Inside the crate conveyor, bars join the two side webs and hold up the strips on which the belt slides. Heights are from the drive shaft's axis, widths from the belt's centreline.

- The webs' inner faces are at ±213 mm.
- The carrying belt's underside is at +52 mm; the returning belt's inner face is at −52 mm.
- Three rows of plastic strips, 20 mm wide and 15 mm high, lie under the carrying belt at −180, 0 and +180 mm. They must be held sideways but slide lengthwise as they warm. Each is fixed by one M4 countersunk screw, at a single bar.

Crates are light, but a fitter may kneel on the belt and put 1,000 N on the middle of one bar. Water and scraps must fall through. There are 22 in a conveyor, or 550 a year.

I stand a flat bar on edge: 8 mm of 304, 38 mm high and 426 mm long, so it just fits between the webs and is welded there. On edge it is stiff and offers little surface for scraps to lie on.

Its top is 7 mm below the belt. Three notches, 20.4 mm wide and 8 mm deep, bring the strips' tops level with the belt's underside. The 0.4 mm of play lets a strip slide but not wander.

Under each notch there is an M4 thread, 8 mm deep. Only one bar per strip uses it, but giving all bars the same threads keeps them one part. At 550 a year that saves sorting in the weld jig.

With 1,000 N in the middle, the moment is 1,000 × 426 / 4 = 106,500 N·mm. At the middle notch, less the screw hole, the section modulus is about 760 mm³, so the stress is roughly 140 MPa. Laser cutting makes outline and notches in one go.

CAD program (CadQuery, mm):

```python
"""Wide cross bar."""

import cadquery as cq

BELT_GAP = 3
WRAP = 52
WIDE = dict(width=420, strips=(-180, 0, 180))
CROSS_BAR = 8
WEAR_STRIP = (20, 15)
PITCH = {3: 0.5, 4: 0.7, 5: 0.8, 6: 1, 8: 1.25, 10: 1.5, 12: 1.75, 16: 2, 20: 2.5}


def holes(points, z, d, depth):
    return cq.Workplane("XY", origin=(0, 0, z)).pushPoints(points).circle(d / 2).extrude(-depth)


def tapped(body, points, z, d, depth):
    """Blind threads, with the core hole three pitches deeper."""
    body = body.cut(holes(points, z, d, depth))
    return body.cut(holes(points, z, core_drill(d), depth + 3 * PITCH[d]))


def core_drill(d):
    return round(d - PITCH[d] + 0.01, 1)


def inner(belt):
    return belt["width"] / 2 + BELT_GAP


belt = WIDE

half, (width, height) = WEAR_STRIP[0] / 2 + 0.2, WEAR_STRIP
top, seat = WRAP - 7, WRAP - height
notches = [c for x in belt["strips"][::-1] for c in ((x + half, top), (x + half, seat), (x - half, seat), (x - half, top))]

bar = (
    cq.Workplane("XZ")
    .polyline([(-inner(belt), top - 38), (inner(belt), top - 38), (inner(belt), top), *notches, (-inner(belt), top)])
    .close()
    .extrude(CROSS_BAR / 2, both=True)
)
bar = tapped(bar, [(x, 0) for x in belt["strips"]], seat, 4, 8)

result = bar
```
